This block insulates and holds two screw terminals on a transformer's bobbin. Datum: midway between the screw axes (x = ±3.75), on the bobbin's ledge; y runs back, z up.

- Bobbin: ledge front at y = 6.8. Behind each screw, at y = 9.25, a through pocket 6 × 2.9 mm narrows to 4.6 × 2.7 at 10 deep.
- Copper bar: 5 × 1.5 mm leg, back at y = 5.6, z = −9.2 to −2.8; a 0.55 mm side barb at z = −6 must catch. From its top a 3.2 mm wide blade runs forward to y = −2.7, upper face at z = 0.2; from its foot a 5 mm wide solder tail runs forward to y = −2.
- Steel cage: 5.5 mm square, guided, top rising from z = 2.65 to 6.65. A 2.4 mm wide guard hangs from its front, out to y = −4.3 and, with the cage down, to z = −10.35; it rises with the cage.
- M3 screw: head 4.3 × 2 mm, underside at z = 8.2, captive.
- Adjacent blocks start at x = ±7.5. The right one can have a dovetail key, 2 × 0.7 mm, at z = 8.8, y = 0 to 3.
- 4 mm² wire from the front, 60 N pull; 50 N screwdriver push; 420 V; 12 mm finger kept out; flame retardant.
- 60,000 a year.

PA6 V0 is flame retardant and tough enough for snap feet, and 60,000 a year pays for a mould with slides. The hollows for bars and cages open downward, so the block drops over bars and cages already in place.

Each foot fills its pocket and is split by a 1.8 mm slot. Its two barbs catch 0.55 mm a side under the ledge. Closing both takes 1.1 mm of the slot, at about 2% strain. A small window in the back wall takes the bar's barb.

Both wires pull about 4 mm below the middle of the 2.8 mm thick bridge to the feet: 2 × 60 × 4 / (14.7 × 2.8² / 6) = 25 MPa. The 4.3 mm screw head rests on the rim of a 3.3 mm bore, so 50 N gives 8 MPa. Nibs 4 mm apart hold the 4.3 mm head captive.

The wire funnel is 4.2 mm wide, too narrow for a finger. A groove in the right side takes the neighbour's key.

The model, in CadQuery:

```python
"""Double housing."""

from math import radians, tan
import cadquery as cq

DRAFT = 0.5
SLOPE = tan(radians(DRAFT))
STACK = 65
FACE = STACK / 2
PITCH = 7.5
LEDGE_Y, LEDGE_H = FACE + 5.7, 10
POCKET_Y, POCKET_W, POCKET_NECK, POCKET_T = FACE + 3.25, 6, 4.6, 2.9
SCREW_Y = FACE + 12.5
FRONT, BACK, BRIM = -6.5, SCREW_Y - LEDGE_Y - 0.15, 9.6
SIDE_PLAY, PLUG_PLAY, CATCH_PLAY = 0.05, 0.1, 0.2
SKIRT, HEEL, SHOULDER, EAVE, TOP = -15.5, -11, 8.5, 10.5, 13.5
SKIRT_T, INSTEP, BRIDGE, EDGE_R = 1.2, (1.5, -12.2), 2.8, 0.8
DIMPLE_D, DIMPLE_DEPTH, DIMPLE_Z = 1.8, 2.4, 7.5
TOWER_D, HEAD_BORE = 6.4, 4.5
SHANK_BORE, NIB_GAP, NIB_LEVELS = 3.3, 4, (10.7, 12.9)
ENTRY_W, ENTRY_H, ENTRY_Z = 4.2, 8.8, -2
WELL_W, WELL_L, WELL_Y, WELL_DEPTH = 4.4, 2.8, 4.4, 5.5
ROOM_W, ROOM_L, ROOF, SOLDER_ROOF, RAMP = 6.1, 6.2, 7, -6.7, 2.2
BARB, LEAD_IN, SPLIT_W, SPLIT_Z = 0.65, 2.2, 1.8, -3
PLUG_FRONT, PLUG_BACK = SCREW_Y - POCKET_Y - POCKET_T / 2 + PLUG_PLAY, SCREW_Y - POCKET_Y + POCKET_T / 2 - PLUG_PLAY
DOVETAIL_W = 2
DOVETAIL_H = 0.7
DOVETAIL_Z = 8.8
BAR_T = 1.5
BAR_W = 5
BLADE_W = 3.2
BAR_BARB = 0.55
BAR_TOP, BAR_BACK, BAR_SHOULDER, BAR_CATCH, BARB_L = 0.2, 5.6, -2.8, -6, 1.4
CAGE_W = 5.5
CAGE_L = 5.5
CAGE_T = 1
OPENING = 4
CORNER_GAP = 0.15  # the blade stops in the cage's bends
CAGE_FLOOR = BAR_TOP - BAR_T - OPENING - CORNER_GAP
GUARD_W = 2.4
GUARD_Y = -3.8
SCREW_L = 8
HEAD_SEAT = BAR_TOP + SCREW_L


def pole_room():
    """The hollow of one pole, open downward."""
    groove = BAR_BACK + 0.2
    room = cq.Workplane("XY")
    for width, front, back, roof in ((ROOM_W, FRONT + SKIRT_T, BAR_BACK - 1, SOLDER_ROOF),  # solder tail
                                     (ROOM_W, -ROOM_L / 2, ROOM_L / 2, ROOF),  # cage
                                     (GUARD_W + 0.7, GUARD_Y - CAGE_T / 2 - 0.4, 0, CAGE_FLOOR),  # its guard
                                     (BLADE_W + 0.7, 0, groove, ROOF),  # blade
                                     (BAR_W + 0.4, groove - BAR_T - 0.4, groove, BAR_SHOULDER)):  # the bar's leg
        hollow = (
            cq.Workplane("XY", origin=(0, (front + back) / 2, SKIRT))
            .rect(width, back - front)
            .extrude(roof - SKIRT, taper=DRAFT)
        )
        if roof == SOLDER_ROOF:  # a ramp leads the cage in
            room = hollow.faces(">Z").edges("<Y").chamfer(RAMP)
        else:
            room = room.union(hollow)
    return room


def barb_window():
    """For the bar's barb. One a pole, so that the windows of neighbours lie a pitch apart."""
    return (
        cq.Workplane("XY", origin=(BAR_W / 2 + 0.1, BAR_BACK - BAR_T - 0.1, BAR_CATCH - CATCH_PLAY))
        .box(BAR_BARB, LEDGE_H, BARB_L + 2 * CATCH_PLAY, centered=False)
    )


def housing_plan(poles):
    right = [(poles * PITCH / 2 - SIDE_PLAY - abs(y) * SLOPE, y) for y in (FRONT, 0, PLUG_BACK)]
    return right + [(-x, y) for x, y in right[::-1]]


def housing(poles):
    room, window = pole_room(), barb_window()
    root, neck, catch = POCKET_W / 2 - PLUG_PLAY, POCKET_NECK / 2 - PLUG_PLAY, -LEDGE_H - CATCH_PLAY
    tip = catch - LEAD_IN

    # fills a pocket of the bobbin to its end; the barbs face sideways, so that tipping frees neither
    right = [(neck - 0.3, tip), (neck + BARB, catch - 0.5), (neck + BARB, catch), (neck, catch), (root, 0)]
    outline = cq.Workplane("XZ").polyline(right + [(-x, z) for x, z in right[::-1]]).close().extrude(-PLUG_BACK)
    split = (
        cq.Workplane("XZ")
        .center(0, tip)
        .slot2D(2 * (SPLIT_Z - tip) + SPLIT_W, SPLIT_W, 90)
        .extrude(-PLUG_BACK)
    )
    plug = (
        cq.Workplane("YZ")
        .polyline([(PLUG_FRONT, 0), (PLUG_FRONT - tip * SLOPE, tip), (PLUG_BACK + tip * SLOPE, tip), (PLUG_BACK, 0)])
        .close()
        .extrude(root, both=True)
        .intersect(outline)
        .cut(split)
    )

    # funnel for the wire
    entry = (
        cq.Workplane("XZ", origin=(0, FRONT, 0))
        .center(0, ENTRY_Z)
        .rect(ENTRY_W, ENTRY_H)
        .workplane(offset=FRONT + CAGE_L / 2)
        .center(0, CAGE_FLOOR + OPENING / 2 - ENTRY_Z)
        .rect(CAGE_W - 2 * CAGE_T, OPENING)
        .loft()
    )

    # The seat takes the screwdriver's push. Turned on past open, the head passes the lower nibs, and the thread runs out under the upper ones.
    bore = (
        cq.Workplane("XY", origin=(0, 0, ROOF))
        .circle(SHANK_BORE / 2)
        .extrude(HEAD_SEAT - ROOF)
        .union(cq.Workplane("XY", origin=(0, 0, HEAD_SEAT)).circle(HEAD_BORE / 2).extrude(TOP - HEAD_SEAT))
    )
    for z in NIB_LEVELS:
        nib = (
            cq.Workplane("YZ")
            .polyline([(HEAD_BORE / 2, z - 0.3), (HEAD_BORE / 2, z + 0.6), (NIB_GAP / 2, z)])
            .close()
            .extrude(HEAD_BORE, both=True)
        )
        bore = bore.cut(nib).cut(nib.mirror("XZ"))

    rounded = (BACK, BRIDGE + 0.1), (BRIM, TOP), (FRONT, SHOULDER)
    side = [(FRONT, SKIRT), (FRONT + SKIRT_T, SKIRT), INSTEP, (BACK - 0.1, HEEL), (BACK, 0), (PLUG_BACK, 0), (PLUG_BACK, BRIDGE), rounded[0],
            (BACK, EAVE), (BRIM, EAVE + 0.1), rounded[1], (0, TOP), (0, SHOULDER + 0.1), rounded[2]]
    block = cq.Workplane("YZ", origin=(-poles * PITCH / 2, 0, 0)).polyline(side).close().extrude(poles * PITCH)
    edges = [block.edges(cq.selectors.NearestToPointSelector((0, y, z))).val() for y, z in rounded]
    block = block.newObject(edges).fillet(EDGE_R)
    block = block.intersect(
        cq.Workplane("XY", origin=(0, 0, SKIRT)).polyline(housing_plan(poles)).close().extrude(TOP - SKIRT)
    )

    tower = cq.Workplane("XY", origin=(0, 0, SHOULDER)).circle(TOWER_D / 2).extrude(TOP - SHOULDER)
    for pole in range(poles):
        place = ((pole - (poles - 1) / 2) * PITCH, 0, 0)
        block = block.union(tower.translate(place))
        for hollow in (bore, room, entry, window):
            block = block.cut(hollow.translate(place))
        block = block.union(plug.translate(place))

    # wells for marker tags
    wells = (
        cq.Workplane(cq.Plane(origin=(0, WELL_Y, TOP), xDir=(1, 0, 0), normal=(0, 0, -1)))
        .rarray(PITCH, 1, poles, 1)
        .rect(WELL_W, WELL_L)
        .extrude(WELL_DEPTH, taper=1)
    )
    return block.cut(wells)


def dovetail(x, play):
    """Section of the right neighbour's key at the joint, enlarged by the play."""
    root = x - DOVETAIL_H - play
    height = DOVETAIL_H + play + 2 * SIDE_PLAY
    wide = (DOVETAIL_W + 3 * play) / 2
    narrow = wide - height / tan(radians(60))
    return [(root, DOVETAIL_Z - wide), (root + height, DOVETAIL_Z - narrow),
            (root + height, DOVETAIL_Z + narrow), (root, DOVETAIL_Z + wide)]


body, groove = housing(2), dovetail(PITCH, 0.1)

# cores out the partition
dimple = cq.Workplane("XZ", origin=(0, BACK, 0)).center(0, DIMPLE_Z).circle(DIMPLE_D / 2).extrude(DIMPLE_DEPTH)
keyway = cq.Workplane("XZ", origin=(0, BACK, 0)).polyline(groove).close().extrude(BACK, taper=DRAFT)

result = body.cut(dimple).cut(keyway)
```
